A key turns this piece by 90° to lock a refrigerator door: from upright to sideways, behind a fixed keeper.

- Datum: lock axis, and the lock's end face on which the piece sits. A 6 mm square with 1 mm corners, 1.8 mm high, drives it; an M4 screw with a 7.6 mm head, 2.2 mm high, holds it.
- The keeper's lip begins 9.5 mm from the axis. Its rear face lies 1.2 mm ahead of the datum, is bevelled out to 13 mm and flat beyond. A web closes it at 19.5 mm.
- Unlocked, the piece leaves through an opening whose edge is 9 mm beside the axis.
- A wall stands 6 mm behind the datum; the door's depth varies by 1.5 mm.
- Load: a 60 N pull on the locked handle puts about 200 N on the lip. Harder tugs will happen.
- 12,000 a year.

The hole for the drive decides the strength. Beside the square, 6.6 mm of steel is left in a 2 mm plate. With the lip's flat 10.9 mm away, 200 N gives 200 × 10.9 / (6.6 × 2² / 6) = 495 MPa, before the screw head's support is counted. Mild steel would bend. C45 is therefore stamped and hardened to 45 HRC, which also leaves something for a harder tug.

- **Reach.** 17 mm from the axis puts 4 mm behind the flat of the lip, and stays 2.5 mm short of the web.
- **Width.** The plate tapers from 13.6 mm near the tail to 10.5 mm near the tip. Upright, it passes the opening's edge with about 2 mm to spare.
- **Thickness.** 2 mm stands 0.2 mm above the drive square, so the screw clamps the tongue and not the square. Behind the screw's head 1.8 mm is left for the door's varying depth.
- **Hole.** 6.2 mm square, with 1 mm corners, slips over the drive.

The model, in FreeCAD:

```python
"""Lock tongue."""

import FreeCAD as App
import Part
from FreeCAD import Vector

TONGUE_T = 2
TONGUE_REACH = 17
LOCK_SQUARE = 6


def upright(solid):
    """The edges that run through the thickness."""
    return [e for e in solid.Edges if abs(e.CenterOfMass.z - TONGUE_T / 2) < 1e-4]


outline = Part.makePolygon([
    Vector(-5, -TONGUE_REACH, 0),
    Vector(5, -TONGUE_REACH, 0),
    Vector(7.2, 6.6, 0),
    Vector(-7.2, 6.6, 0),
    Vector(-5, -TONGUE_REACH, 0),
])
tongue = Part.Face(outline).extrude(Vector(0, 0, TONGUE_T))
tongue = tongue.makeFillet(3, [e for e in upright(tongue) if e.CenterOfMass.y < -TONGUE_REACH + 0.01])
tongue = tongue.makeFillet(4, [e for e in upright(tongue) if e.CenterOfMass.y > 6.6 - 0.01])

side = LOCK_SQUARE + 0.2
square = Part.makeBox(side, side, TONGUE_T, Vector(-side / 2, -side / 2, 0))
square = square.makeFillet(1, upright(square))

result = tongue.cut(square)
Part.show(result)
```
